This part holds the gear motor of a centrifuge's lid lock behind the front wall, in line with the shaft it drives. The datum is the wall's rear face and the shaft's axis.

- The motor's mounting face lies 45 mm behind the wall, and its shaft points to the wall. It has a boss 12 mm across and 6 mm long, and M3 threads at (±13.4, 0.75) and (0, -22.5) mm.
- The driven shaft ends 38 mm behind the wall. It already runs in a hole there, so the motor must be able to find its line.
- The wall has two M4 threads at (±11, -72).
- A sliding bar passes 13 to 17 mm behind the wall and reaches 40 mm below the axis. An eccentric sweeps a radius of 30 mm.
- The motor weighs 0.17 kg and turns with 0.9 N m. Its shaft takes up to 34 N sideways.
- Number needed: 1,500 a year.

The motor has to stand off the wall, with a moving bar in between. A straight block would be in the bar's way, so I bend 3 mm sheet to a Z that passes below it. The shelf's top lies 50 mm under the axis, 10 mm clear of the bar.

The upright leg holds the motor by its three threads, with a 13 mm hole for the boss. The lower leg lies on the wall. Its two holes are 5 mm wide for M4 screws, so the bracket can shift by 0.5 mm each way. The motor is first joined to the shaft and then tightened where it runs freely.

The shelf is the weakest place, as side force and torque twist it: 34 N × 51.5 mm + 900 N mm = 2.65 N m. On a strip of 44 × 3 mm this is 3 × 2,650 / (44 × 3²) = 20 MPa, which mild steel takes easily. Both bends run straight across the full width, so no relief cuts are needed.

CAD program (FreeCAD, mm):

```python
"""Gear bracket.

The origin lies on the shaft's axis in the motor's mounting face, with z up; the wall's rear face is at y = -45.
WALL_Y and GEAR_Y are counted from the centrifuge's rotor axis, and only their difference is used.
"""

import FreeCAD as App
import Part
from FreeCAD import Vector

THIN = 3
WALL_Y = -289  # rear face of the front wall
GEAR_Y, GEAR_HOLES, GEAR_FIXINGS = -244, [(-13.4, 0.75), (13.4, 0.75), (0, -22.5)], [(-11, -72), (11, -72)]


def profile(corners, width):
    """A prism along x, centred on x = 0, whose corners are (y, z) or (y, z, radius)."""
    points = [Vector(-width / 2, c[0], c[1]) for c in corners]
    solid = Part.Face(Part.makePolygon(points + points[:1])).extrude(Vector(width, 0, 0))
    for y, z, radius in (c for c in corners if len(c) == 3):
        middle = Vector(0, y, z)
        edges = [e for e in solid.Edges if e.CenterOfMass.distanceToPoint(middle) < 0.01]
        solid = solid.makeFillet(radius, edges)
    return solid


t, wall, shelf = THIN, WALL_Y - GEAR_Y, -50
bracket = profile([(0, 16), (-t, 16), (-t, shelf, t), (wall, shelf, 2 * t), (wall, -82), (wall + t, -82), (wall + t, shelf - t, t), (0, shelf - t, 2 * t)], 44)

holes = [(0, 0, 6.5)]
holes += [(x, z, 1.7) for x, z in GEAR_HOLES]
holes += [(x, z, 2.5) for x, z in GEAR_FIXINGS]  # wide, so that the motor lines up with the cam shaft
for x, z, radius in holes:
    bracket = bracket.cut(Part.makeCylinder(radius, -wall, Vector(x, 0, z), Vector(0, -1, 0)))

result = bracket
Part.show(result)
```
